This shaft carries a 400 mm grinding wheel at one end and a belt pulley at the other, at up to 1670 r/min, with 31 N m in steady running and 68 N m at starting. Measured from the middle of its housing, bronze bearing pads 60 mm long are centred 170 mm to each side round 80 mm journals in thin oil, bronze thrust rings with a 62 mm bore face inward at 207 mm on the wheel's side and 210 mm on the pulley's, and lip seals for 60 mm follow outside them. The wheel hub and the pulley have 1:5 bores 72 mm long, 58 mm at the large ends, which lie at 262 and 275 mm; each is held by an M30x1.5 nut, left-hand at the wheel, and the pulley also by an 8 x 7 x 28 key. Ground work must come out round to a few microns, and we build 200 a year.

Roundness of the work starts at the journals, so they must be hard, true and lasting. I choose 41CrAlMo7. It nitrides to a hard skin at a temperature low enough to keep distortion small, and grinding afterwards trues it.

The shaft is turned between centres, 725 mm long. So each end has a 60° centre hole, 5 mm in the pilot and 10.6 mm at the mouth, which also serves the grinding. The journals are 79.96 mm and run a few millimetres past the pads at both ends. Between them the shaft drops to 76 mm, so that length needs no grinding. The steps from the journals down to 60 mm form the thrust faces, and the 60 mm lengths carry the seals.

Each taper is 70 mm long and shrinks from 58 to 44 mm, so it ends 2 mm inside its bore and the nut bears on the hub or pulley, not on the taper's end. If the 60 mm length ran right up to the taper, though, its step, 1 mm high, would meet the bore's mouth with no gap, and the nuts couldn't pull hub and pulley tight. The wheel hub has no key and could then slip, so the last 3 mm of each 60 mm length are turned down to 57 mm. At 44 mm the starting torque gives only 16 x 68,000 / (π x 44³) = 4 N/mm², so stiffness sets the diameters and not strength. Beyond each taper a groove lets the M30 thread run out. The key seat is milled in the pulley's taper only.

CAD program (build123d, mm):

```python
"""Wheel spindle."""

from build123d import *

RUN = 0.04
JOURNAL_D = 80
SEAL_D = 60
PAD_X = 170
THRUST_X = 210
THRUST_SPRING = (66, 80, 5)
THRUST_SEAT = 2
SHOULDERS_X = (THRUST_SPRING[2] - THRUST_SEAT - THRUST_X, THRUST_X)
TAPER_D, TAPER_LENGTH, TAPERS_X = 58, 70, (-262, 275)  # 1:5
RELIEF = (57, 3)  # diameter and length, ahead of each taper: lets the nuts pull hub and pulley tight
CENTRE_HOLE = ((10.6, 0), (5, 4.85), (5, 9.5), (0.2, 11), (0, 11))  # 60 degrees: diameters and depths
PULLEY_KEY = (22.5, TAPERS_X[1] + 24)
BACK = (0, 1, 0)
SIDES = (-1, 1)
CUT = Mode.SUBTRACT


def aim(at, way, spin=0):
    """A place whose z axis points along way, turned about it by spin."""
    way = Vector(way).normalized()
    across = Vector(0, 1, 0) if abs(way.X) > 0.9 else Vector(1, 0, 0)
    return Location(Plane(at, across - way * across.dot(way), way)) * Rot(0, 0, spin)


SPINDLE_KEY = aim((0, *PULLEY_KEY), BACK, 90)


def outline(points):
    """A face from corners (u, v), or (u, v, radius) where they are rounded."""
    if sum(a[0] * b[1] - a[1] * b[0] for a, b in zip(points, [*points[1:], points[0]])) < 0:
        points = points[::-1]
    with BuildSketch() as sketch:
        Polygon(*[p[:2] for p in points], align=None)
        for u, v, *radius in points:
            if radius and radius[0]:
                fillet(sketch.vertices().sort_by_distance((u, v, 0))[0], radius[0])
    return sketch.sketch


def turned(profile, mode=Mode.ADD, at=Location()):
    """Revolves corners (diameter, z) or (diameter, z, radius) about the z axis of `at`."""
    face = Plane.XZ * outline([(d / 2, *rest) for d, *rest in profile])
    revolve(at * face, Axis.Z.located(at), mode=mode)


def relieved(d, pitch):
    """DIN 76: the diameter of the groove in which a thread runs out."""
    return round(d - 1.5 * pitch - 0.1, 1)


def taper(start, way, length=TAPER_LENGTH):
    """Corners of a 1:5 spindle taper."""
    return [(TAPER_D, start), (TAPER_D - length / 5, start + way * length)]


SPINDLE_THREADS = [(x + s * (TAPER_LENGTH + 3), x + s * (TAPER_LENGTH + 22)) for s, x in zip(SIDES, TAPERS_X)]  # M30x1.5


def make_spindle_key():
    with BuildPart() as key:
        with BuildSketch():
            SlotOverall(28, 8)
        extrude(amount=7)
    return key.part


neck = relieved(30, 1.5)
ends = [[(JOURNAL_D - 4, s * (PAD_X - 40)), (JOURNAL_D - RUN, s * (PAD_X - 36)), (JOURNAL_D - RUN, shoulder), (SEAL_D, shoulder), (SEAL_D, x - s * RELIEF[1]), (RELIEF[0], x - s * RELIEF[1]), (RELIEF[0], x), *taper(x, s),
         (neck, x + s * TAPER_LENGTH), (neck, start), (30, start), (30, end), (27, end + 2 * s), *((d, end + s * (2 - depth)) for d, depth in CENTRE_HOLE)] for s, shoulder, x, (start, end) in zip(SIDES, SHOULDERS_X, TAPERS_X, SPINDLE_THREADS)]
with BuildPart() as spindle:
    turned(ends[0][::-1] + ends[1])
    add(SPINDLE_KEY * make_spindle_key(), mode=CUT)

result = spindle.part
```
